Ten 13 x 75 mm blood tubes travel through an analyzer's sampler in this rack, at 20 mm pitch, with their floors 4.5 mm above the deck; each stands in a sleeve 45.5 mm high, 15.2 mm across at the foot and 16.1 mm at the top, whose rearward barcode lips are 7.1 mm wide at the foot and 8.0 mm at the top. The bay is 204 mm wide, the lane 27 mm, and a gripper takes tubes from 53.5 mm above the deck; an 8 mm wide tooth, 2 mm high, enters from the rear 90 mm from the rack's middle and pushes it lengthwise with up to 20 N. Racks queue face to face, one tube at a time is pressed down with 50 N, and 600 racks are needed a year.

Ten deep pockets with barcode windows suit moulding, and I use ABS. The body is 200 x 25 x 50 mm, which leaves 1 mm each side in the lane and 3.5 mm under the gripper.

The sides lean in by 0.5°, so queued racks touch at the foot and do not tip each other. Pockets taper from 16.3 mm at the rim to 15.4 mm at the floor, 0.1 mm clear of the sleeve all round. Hollows beside the ribs thin the heavy corners. The rear windows narrow from 8.3 to 7.4 mm and clear the sleeve's lips.

The tooth runs in a groove 2.5 mm deep and 8.4 mm wide. Its mouth flares to 14.8 mm, because the rack can sit 2 mm off centre in its bay. A groove at each end lets a reversed rack pass through instead of jamming. The underside is hollowed by 2.5 mm, which leaves 2 mm floors under the eight middle tubes.

The model, in build123d:

```python
"""Rack. With a groove at each end, a rack put in the wrong way round is stepped through as well: no label is read, and nothing is pierced."""

import functools
from build123d import *

CUT = Mode.SUBTRACT
WALL = 3
DRAFT = 1
BLEND = WALL / 2
RACK_L, RACK_W, RACK_H, RACK_FLOOR, TUBE_PITCH = 200, 25, 50, 4.5, 20
GROOVE_X, GROOVE_H, TOOTH_W = 90, 2.5, 8  # the step pusher runs in a groove across the rack's underside
RACK_EDGE = 0.8  # chamfer round its foot
POCKET_R, POCKET_BLEND, WINDOW_W = (7.7, 8.15), 0.9, 7.4  # pockets for tubes up to 15 mm, at floor and rim, the blend round their floors, and their barcode windows
SKETCH_PLANES = {"X": Plane.YZ, "Y": Plane.XZ, "Z": Plane.XY}


def sketch_plane(axis, span):
    return SKETCH_PLANES[axis].offset(-max(span) if axis == "Y" else min(span))


def around(middle, size):
    return middle - size / 2, middle + size / 2


def outline(corners):
    """A sketch through corners (u, v), or (u, v, radius) where they are rounded."""
    points = [c[:2] for c in corners]
    turn = sum(a[0] * b[1] - a[1] * b[0] for a, b in zip(points, points[1:] + points[:1]))
    with BuildSketch() as sketch:
        Polygon(*(points if turn > 0 else points[::-1]), align=None)
        for u, v, radius in [c for c in corners if len(c) == 3]:
            fillet(sketch.vertices().sort_by_distance((u, v, 0))[0], radius)
    return sketch.sketch


def plate(axis, corners, span, mode=Mode.ADD):
    """An outline square to the axis, extruded over a span of that axis."""
    plane = sketch_plane(axis, span)
    extrude(plane * outline(corners), abs(span[1] - span[0]), dir=plane.z_dir, mode=mode)


def mirrored(corners):
    """An outline that is symmetric in u, from its right half."""
    return corners + [(-c[0], *c[1:]) for c in corners[::-1]]


def turned(profile, mode=Mode.ADD):
    """A profile of (radius, z), revolved about z."""
    revolve(Plane.XZ * outline(profile), Axis.Z, mode=mode)


def tub(axis, u, v, start, end, corner, edge=0, draft=DRAFT):
    """A drafted box with round corners, u by v at start, narrowing toward end."""
    plane = sketch_plane(axis, (start, start))
    way = Vector(*[(end - start) * (axis == name) for name in "XYZ"]).normalized()
    with BuildPart(mode=Mode.PRIVATE) as body:
        with BuildSketch(Plane(plane.from_local_coords((sum(u) / 2, sum(v) / 2)), plane.x_dir, way)):
            RectangleRounded(u[1] - u[0], v[1] - v[0], corner)
        extrude(amount=abs(end - start), taper=draft)
        if edge:
            fillet(body.faces().sort_by(Axis((0, 0, 0), way))[-1].edges(), edge)
    return body.part


def rack_holes():
    return [TUBE_PITCH * (k - 4.5) for k in range(10)]


@functools.cache
def rack_skin():
    """Widest at its foot, so that racks in a queue push each other at the deck and stay upright."""
    with BuildPart() as skin:
        add(tub("Z", around(0, RACK_L), around(0, RACK_W), RACK_EDGE, RACK_H, 2, draft=0.5))
        add(tub("Z", around(0, RACK_L), around(0, RACK_W), RACK_EDGE, 0, 2, draft=45))
        with BuildPart(mode=Mode.PRIVATE) as pocket:  # ribs centre the tube, and the reader sees its label through the window
            for side in (-1, 1):
                add(tub("Z", around(4.4 * side, 7.2), (-10, -0.6), RACK_H, RACK_FLOOR, 1, draft=0.55))
                add(tub("Z", around(6.6 * side, 2.8), (0.6, 10), RACK_H, RACK_FLOOR, 0.8, draft=0.55))
            add(tub("Z", around(0, WINDOW_W + 0.9), (0, RACK_W), RACK_H, RACK_FLOOR, 1, draft=0.55))
            turned([(0, RACK_FLOOR), (POCKET_R[0], RACK_FLOOR), (POCKET_R[1], RACK_H), (0, RACK_H)])
            add(tub("Z", around(0, 2 * POCKET_R[1] + 0.1), (-10.1, RACK_W + 1), RACK_H, RACK_FLOOR, 1.4, POCKET_BLEND, 0.55), mode=Mode.INTERSECT)
        with Locations(*[(x, 0, 0) for x in rack_holes()]):
            add(pocket.part, mode=CUT)
    return skin.part


with BuildPart() as part:
    add(rack_skin())
    throat, mouth = TOOTH_W / 2 + 0.2, TOOTH_W / 2 + 3.4  # the flare takes up the rack's play in its bay
    for x in (-GROOVE_X, GROOVE_X):
        plate("Z", [(x + u, v) for u, v in mirrored([(mouth, -RACK_W / 2), (throat, -7), (throat, 7), (mouth, RACK_W / 2)])], (0, GROOVE_H), CUT)
    add(tub("Z", around(0, 2 * (GROOVE_X - mouth - 1)), around(0, RACK_W - 7), 0, GROOVE_H, 2, BLEND), mode=CUT)

result = part.part
```
